We need the cross member that holds a floor jack's two side plates at their distance above the power unit, and anchors the two springs that lift the handle.

Measure from the middle of the chassis. The member fits between two flat faces 64 mm to each side. Outside each face lies a 20 mm stack of parts, ending at the plate's outer face, and an M10 × 35 bolt comes through it from outside. The spring hooks, of 2.8 mm wire, pull at 38 mm to each side; allow 150 N each. They must not wander along the member as the handle swings. A sheet cover lies 24 mm above the bolt axis. The ram's thrust, 47 kN a side, enters just inside the plates and tries to bow them. Oil and damp are usual. 2,000 a year.

A round bar does both jobs and comes off a lathe in one family of cuts. It is C45, 20 mm in diameter and 128 mm long, zinc plated against damp. The square-faced ends set the distance between the plates.

Each end is tapped M10, 20 mm deep. The bolt is 35 mm long and its stack takes 20, so 15 mm of thread engages, one and a half diameters, with depth to spare so that the bolt clamps before it bottoms.

For the springs I turn two grooves, 4 mm wide and 12 mm at the root, centred 38 mm from the middle. The 2.8 mm hooks lie in them and cannot slide sideways. The necks are the weakest sections, but 150 N acting 26 mm from the end gives only 3,900 / 170 = 23 MPa. The ends have 0.5 mm chamfers.

The part in CadQuery (millimetres):

```python
"""Top tie bar, from the middle of the chassis, with z along the bar, across the jack."""

from math import radians, tan
import cadquery as cq

INSIDE = 76
BOLT_D = 10
TOP_BAR_D = 20
COVER_T = 2
KEEPER_T = 8
COVER_GAP = 2
COVER_Y = INSIDE - COVER_GAP
KEEPER_Y = COVER_Y - COVER_T - KEEPER_T
BAR_NECK = 12
POINT = tan(radians(31))  # a drill's point, for each mm of radius
HANDLE_SPRING_Y = 38


def groove(root, z0, z1):
    return cq.Workplane("XY", origin=(0, 0, z0)).circle(root / 2 + 15).circle(root / 2).extrude(z1 - z0)


def drilled(mouth, d, depth, thread, thread_depth):
    """A drilled hole with its point, and its thread."""
    return (
        cq.Workplane("XZ")
        .polyline([
            (0, mouth),
            (thread / 2, mouth),
            (thread / 2, mouth - thread_depth),
            (d / 2, mouth - thread_depth),
            (d / 2, mouth - depth),
            (0, mouth - depth - d / 2 * POINT),
        ])
        .close()
        .revolve(360, (0, 0), (0, 1))
    )


d = TOP_BAR_D
half = KEEPER_Y
spring_y = HANDLE_SPRING_Y

bar = (
    cq.Workplane("XY")
    .circle(d / 2)
    .extrude(half)
    .faces(">Z")
    .chamfer(0.5)
    .cut(drilled(half, 8.5, 23, BOLT_D, 20))
    .cut(groove(BAR_NECK, spring_y - 2, spring_y + 2))  # for the handle springs' hooks
)

result = bar.mirror("XY", union=True)
```
